Two sheet covers on an outdoor robot's hull need a support across the hull, level with the tops of two lengthwise rails. From the hull's middle, the rails' faces lie at 195 and 198 mm to each side, and the side walls' inward flanges end at 252 mm. The rails can be notched. One cover has M5 screws at 0 and ±210 mm, the other at ±85 mm, each through 2 mm of sheet and 1 mm of squeezed foam. The worst load is 225 N, spread evenly between the rails. There are two places in each robot, so 60 are needed a year.

The load is small, but the screws need real thread, and nobody can hold a nut under a closed cover. I therefore cut a flat bar from 6 mm S235 by laser and tap it M5. An M5 x 10 screw passes 3 mm of cover and foam and fills the whole thickness.

The bar is 25 mm wide and 503.6 mm long, which leaves 0.2 mm to each wall flange. It drops into notches in the rails and is welded there, so its top lies level with theirs.

All five holes go into every bar: 0, ±85 and ±210 mm. One piece then serves both covers, for a few seconds of extra tapping.

Taken as simply supported over 390 mm, 225 N gives 11 N m. At the middle hole 20 mm of width remains, so the stress is about 91 MPa.

The part in build123d (millimetres):

```python
"""Cross bar."""

from build123d import *

HANGING = (Align.CENTER, Align.CENTER, Align.MAX)
PLATE = 6
FLANGE_Y = 252
BAR_W = 25
BAR_HALF = FLANGE_Y - 0.2
BAR_HOLES = ((0, 210, -210), (85, -85))


def drill(places, d, depth):
    """Holes that go down from each place; one at a screw's own diameter is tapped."""
    with Locations(*places):
        Cylinder(d / 2, depth, align=HANGING, mode=Mode.SUBTRACT)


with BuildPart() as bar:
    Box(BAR_W, 2 * BAR_HALF, PLATE, align=HANGING)
    drill([Pos(0, y) for holes in BAR_HOLES for y in holes], 5, PLATE)

result = bar.part
```
